This is the trunk of a seated toy bear that children fold. It holds battery and electronics and carries the head. Millimetres: x from the middle, y back from the front face, z from the table.

- Shoulder boxes at x ±37.6: 12 x 1.5 tabs at y 25.35, z 33.75; leads cross at y 21, z 48.
- Feet: 13 x 1.5 tabs at x ±20, z 26.75; heels stuck to the front, pressed from inside.
- Lamp legs, 3 across, at x 0, z 33.5.
- Battery carrier: 8 x 1.5 tabs at x ±23.5, y 37.15.
- Battery lid slides out sideways at y 51.2 to 53.
- Head: 1.5 thick flaps seat at z 51.5. Their slots end at y 15.75 and 44.25; the rear ones are 15.5 long, and the front ones are open at the front, with 15.85 clear. It locks by sliding 5 forward; 15 N lifts it.
- Back panel, outer face y 55: 12 wide spring tabs catch at y 39.3, z 26.
- 10,000 a year.

Children fold it, so it is one die-cut piece of 1.5 mm E flute. The belly stays flat, and sides and floor fold from it. Flaps on the floor are taped inside the sides.

The sides stop at y 50, which lets the battery lid pass 1.2 mm behind them. Each carries two hooks with a 10 mm neck and a 5 mm nose pointing back. The nose starts 1.6 mm above the rim, so the head's 1.5 mm flap slides under it. A 15 N lift, shared evenly, gives 3.75 N per hook, on a root 6 mm high.

The lead notch, 9 x 7.5 mm, is open at the top, so a lead with its plug on can be laid in. Tab slots are 0.3 mm wider and 0.5 mm longer than their tabs. The 11 x 14 mm side windows catch the back panel's spring tabs and admit a fingertip to free them. A 44 x 22 mm window in the floor lets a finger press the heels' tape.

The part in FreeCAD (millimetres):

```python
"""Body. Sides and floor fold from the belly; the head closes the top, and the back flap the back."""

import math

import FreeCAD as App
import Part
from FreeCAD import Vector

T = 1.5
FOLD_R = T  # inside radius of a crease
BEND = FOLD_R + T  # from a crease's outer corner to where the board lies flat
TAPE = 0.1  # double-sided tape, drawn as a gap wherever a flap lies on its own piece
LAP = T + TAPE  # one layer of board with its tape
RELIEF = 0.5  # cut between two creases that meet
FLAP_START = BEND + 2 * RELIEF  # from a corner to the flap beside it
FLAP = 9  # tuck and glue flaps
FLAP_TIP = 4  # bevel that leads a flap in
SLOT_W = T + 0.3
SLOT_PLAY = 0.5  # a slot is this much longer than its tab
TAB_TIP = 1.5
SLIT_FROM, SLIT_TO = 15, 40  # degrees round a crease that a slit takes
PERF_PITCH, PERF_LAND = 14, 6  # the creases between the floor and its flaps are perforated too
BODY_W, BODY_H = 75, 51.5
BODY_D, SIDE_D = 55, 50  # the sides stop short of the back, and the battery lid slides out past them
BELLY_HOLE_D, BELLY_HOLE_Z = 4, 33.5
BELLY_SLITS = [(18, 31), (33, 49)]
HOOKS_Y, HOOK_NECK, HOOK_NOSE, HOOK_H = (10.5, 39), 10, 5, 6  # the head slides forward under their noses
LEAD_NOTCH = (9, 7.5)  # a servo's lead is laid in from above
TUCK_L, TUCK_BEVEL = 28, 18  # the back flap's tucks spring open some 15 degrees; the sides hold them in
PAWL_W, PAWL_L, PAWL_ANGLE, PAWL_CUT = 12, 6.5, 15, 1  # a locking tab, creased outward from each tuck
PAWL_Y, PAWL_Z = 32, 26  # its root
PAWL_WINDOW = (11, PAWL_W + 2 * PAWL_CUT)  # in the body's side; a fingertip frees the pawl through it
FLOOR_WINDOW, FLOOR_WINDOW_Y = (44, 22), 19  # a finger reaches in to press the tape of heels and buzzer
FOOT_H = 27.5
FOOT_GAP = 11
FOOT_TAB, FOOT_TAB_X = 13, 14.5
SERVO_UP = 7
SERVO_DOWN = 17
SERVO_LEAD_Z = -13.5
SLEEVE_H, SLEEVE_Z = 35.5, 16
SERVO_SUNK = 0.5  # the case's shoulder behind the sleeve's mouth
SLEEVE_L = SERVO_UP + SERVO_DOWN + SERVO_SUNK + LAP
SLEEVE_TAB = 12
SERVO_Y = SERVO_UP + SERVO_SUNK
BOX_H = 15
BOX_Y = BODY_D - T - SLOT_PLAY - BOX_H
CRADLE_Y = BOX_Y - TAPE
CRADLE_TAB, CRADLE_TAB_X = 8, 23.5
SIDES = (1, -1)

# each plane's rotation, and the way in which the coordinate along its normal axis grows
XY = App.Rotation(), Vector(0, 0, 1)
XZ = App.Rotation(Vector(1, 0, 0), 90), Vector(0, 1, 0)
YZ = App.Rotation(Vector(1, 1, 1), 120), Vector(1, 0, 0)


def prism(profile, plane, span):
    """A profile drawn in XY, stood on the plane and extruded over span along the plane's normal axis."""
    rotation, way = plane
    profile.Placement = App.Placement(way * span[0], rotation)
    return profile.extrude(way * (span[1] - span[0]))


def polygon(points):
    return Part.Face(Part.makePolygon(points + points[:1]))


def rounded(points, radii):
    """A face with square corners, each rounded by its own radius."""
    arcs = []
    for k, (point, radius) in enumerate(zip(points, radii)):
        back = (points[k - 1] - point).normalize() * radius
        ahead = (points[(k + 1) % len(points)] - point).normalize() * radius
        arcs.append((point + back, point + (back + ahead) * (1 - math.sqrt(0.5)), point + ahead))
    edges = []
    for arc, following, radius in zip(arcs, arcs[1:] + arcs[:1], radii):
        if radius:
            edges.append(Part.Arc(*arc).toShape())
        edges.append(Part.LineSegment(arc[2], following[0]).toShape())
    return Part.Face(Part.Wire(edges))


def rectangle(x, y, radii):
    """A rectangle between two x and two y; radii go round from its low corner."""
    corners = [(x[0], y[0]), (x[1], y[0]), (x[1], y[1]), (x[0], y[1])]
    return rounded([Vector(a, b, 0) for a, b in corners], radii)


def strip(plane, line, span):
    """A strip of board, creased square at each corner of line and lying to its left; span is its width."""
    points = [Vector(x, y, 0) for x, y in line]
    runs = [(b - a).normalize() for a, b in zip(points, points[1:])]
    inward = [Vector(-run.y, run.x, 0) * T for run in runs]
    shifts = [inward[0], *(a + b for a, b in zip(inward, inward[1:])), inward[-1]]
    lining = [p + shift for p, shift in zip(points, shifts)]
    creases = len(points) - 2
    radii = [0] + [BEND] * creases + [0, 0] + [FOLD_R] * creases + [0]
    return prism(rounded(points + lining[::-1], radii), plane, span)


def block(x, y, z):
    """What lies between two x, two y and two z: a flat field of board, or a cut-out."""
    return Part.makeBox(x[1] - x[0], y[1] - y[0], z[1] - z[0], Vector(x[0], y[0], z[0]))


def about(middle, size):
    return middle - size / 2, middle + size / 2


def hook():
    """A hook that stands on the origin, with its nose toward +x one board above it; the nose is bevelled to lead in."""
    neck, nose, top = HOOK_NECK / 2, HOOK_NECK / 2 + HOOK_NOSE, LAP + HOOK_H
    return polygon([
        Vector(-neck, 0, 0),
        Vector(neck, 0, 0),
        Vector(neck, LAP, 0),
        Vector(nose - TAB_TIP, LAP, 0),
        Vector(nose, LAP + TAB_TIP, 0),
        Vector(nose, top - TAB_TIP, 0),
        Vector(nose - TAB_TIP, top, 0),
        Vector(-neck + TAB_TIP, top, 0),
        Vector(-neck, top - TAB_TIP, 0),
    ])


def slit(plane, x, reach, angles, span):
    """A slit through the crease whose axis is at x; the angles are counted outward from the board below it."""
    centre = Vector(x, BEND, 0)
    rays = [
        Vector(math.copysign(math.sin(math.radians(angle)), x), -math.cos(math.radians(angle)), 0) * reach
        for angle in angles
    ]
    return prism(polygon([centre] + [centre + ray for ray in rays]), plane, span)


def slits(width, spans):
    """Slits in the two upright creases of a front panel of that width."""
    return [
        slit(XY, s * (width / 2 - BEND), 2 * BEND, (SLIT_FROM, SLIT_TO), span)
        for s in SIDES for span in spans
    ]


def perforations(x, start, end):
    """Slits along the ridges of the creases at both sides of the floor; the board folds on them."""
    length = end - start
    count = round(length / PERF_PITCH)
    return [
        slit(XZ, s * x, 1.5 * BEND, about(45, SLIT_TO - SLIT_FROM),
             about(start + length * (k + 0.5) / count, length / count - PERF_LAND))
        for s in SIDES for k in range(count)
    ]


w, d, h = BODY_W / 2, BODY_D, BODY_H
inner = w - LAP
floor, tuck = inner - BEND, d - TUCK_L + TUCK_BEVEL - FLAP / 2
catch = PAWL_Y + PAWL_L + BEND * math.sin(math.radians(PAWL_ANGLE))

body = strip(XY, [(-w, SIDE_D), (-w, 0), (w, 0), (w, SIDE_D)], (0, h))
body = body.cut(block(about(0, 2 * (floor + RELIEF)), (0, T), (0, BEND)))
bottom = strip(YZ, [(0, FLAP), (0, 0), (d, 0)], (-floor, floor))

# flaps of the floor, taped inside the sides
flaps = strip(XZ, [(-inner, FLAP), (-inner, 0), (inner, 0), (inner, FLAP)], (FLAP_START, tuck - RELIEF))
tips = [e for e in flaps.Edges if abs(e.CenterOfMass.z - FLAP) < 1e-4 and abs(e.Length - T) < 1e-4]
flaps = flaps.makeChamfer(FLAP_TIP, tips)
back = block((-inner, inner), (tuck, d), (0, T))
body = body.fuse(bottom).fuse(flaps).fuse(back).removeSplitter()
body = body.cut(perforations(floor, FLAP_START, tuck - RELIEF))

hooks, cuts = [], []
for s in SIDES:
    side = about(s * (w - T / 2), T)
    for y in HOOKS_Y:
        hooks.append(prism(hook(), YZ, side).translated(Vector(0, y, h)))
    notch = rectangle(about(SERVO_Y - SERVO_LEAD_Z, LEAD_NOTCH[0]), (h - LEAD_NOTCH[1], h), (T, T, 0, 0))
    cuts.append(prism(notch, YZ, side))
    cuts.append(block(side, about(SLEEVE_L - T / 2, SLOT_W), about(SLEEVE_Z + SLEEVE_H / 2, SLEEVE_TAB + SLOT_PLAY)))
    window = rectangle((catch - PAWL_WINDOW[0], catch), about(PAWL_Z, PAWL_WINDOW[1]), [PAWL_CUT / 2] * 4)
    cuts.append(prism(window, YZ, side))
body = body.multiFuse(hooks).removeSplitter()

cuts.append(Part.makeCylinder(BELLY_HOLE_D / 2, T, Vector(0, 0, BELLY_HOLE_Z), Vector(0, 1, 0)))
for s in SIDES:
    cuts.append(block(about(s * (FOOT_GAP / 2 + FOOT_TAB_X), FOOT_TAB + SLOT_PLAY), (0, T), about(FOOT_H - T / 2, SLOT_W)))

# the floor's window, and slots that locate the cradle
window = rectangle(about(0, FLOOR_WINDOW[0]), about(FLOOR_WINDOW_Y, FLOOR_WINDOW[1]), [FLAP_TIP] * 4)
cuts.append(prism(window, XY, (0, T)))
for s in SIDES:
    cuts.append(block(about(s * CRADLE_TAB_X, CRADLE_TAB + SLOT_PLAY), about(CRADLE_Y - T / 2, SLOT_W), (0, T)))
cuts += slits(BODY_W, BELLY_SLITS)

result = body.cut(cuts).removeSplitter()
Part.show(result)
```
